The screws that hold a robot's wheel motor sit in an open recess on the inner side of the leg. Design a cover that keeps dirt out and comes off easily for repairs.

Everything is centred on the wheel axis. The hub's face is 58 mm across, its recess 52 mm across and 8 mm deep, with a 32 mm bore in the middle. On the recess floor stand six screw heads, 8.5 mm wide and 5 mm high, on a 41 mm circle at 30, 90, 150 degrees and so on. Three M3 threads lie between them on a 42 mm circle at 60, 180 and 300 degrees.

When the leg folds, another motor comes within 32 mm of the axis, so stay inside 30 mm radius. The cover carries no load beyond knocks. Quantity: 400 a year.

With no load and only 400 a year, a mould isn't worth its price. I print the cover in PA12 powder, which stands knocks and builds the disc and its posts in one piece.

The disc is 57 mm across, so it rests on the hub's rim outside the recess and still stays clear of the passing motor. It is 2.5 mm thick, with its edge sloped over the outer 1.5 mm.

Screws through a bare disc would pull it down into the 8 mm recess. Three posts, 7 mm across and 8 mm long, therefore stand on the floor over the M3 threads and take the clamping force. They pass the motor's screw heads with 3 mm to spare. The screws are countersunk, so nothing sticks out, and three of them free the cover.

CAD program (CadQuery, mm):

```python
"""Hub cover."""

import math
import cadquery as cq

CLEAR = {2.5: 2.9, 3: 3.4, 4: 4.5, 5: 5.5, 6: 6.6}
SINK = 2.24  # ISO 10642 head, in diameters


def polar(r, angle, centre=(0, 0)):
    return (centre[0] + r * math.cos(math.radians(angle)), centre[1] + r * math.sin(math.radians(angle)))


def circle_of(r, count, first=0):
    return [polar(r, first + k * 360 / count) for k in range(count)]


FOOT_R = 20.5
HUB_R = 29
HUB_RECESS = 8
HUB_SCREWS = circle_of(FOOT_R + 0.5, 3, 60)

bosses = cq.Workplane("XY").pushPoints(HUB_SCREWS).circle(3.5).extrude(-HUB_RECESS)

result = (
    cq.Workplane("XY")
    .circle(HUB_R - 0.5)
    .extrude(2.5)
    .faces(">Z")
    .edges()
    .chamfer(1.5)
    .union(bosses)
    .faces(">Z")
    .workplane(origin=(0, 0, 2.5))
    .pushPoints(HUB_SCREWS)
    .cskHole(CLEAR[3], SINK * 3, 90)
)
```
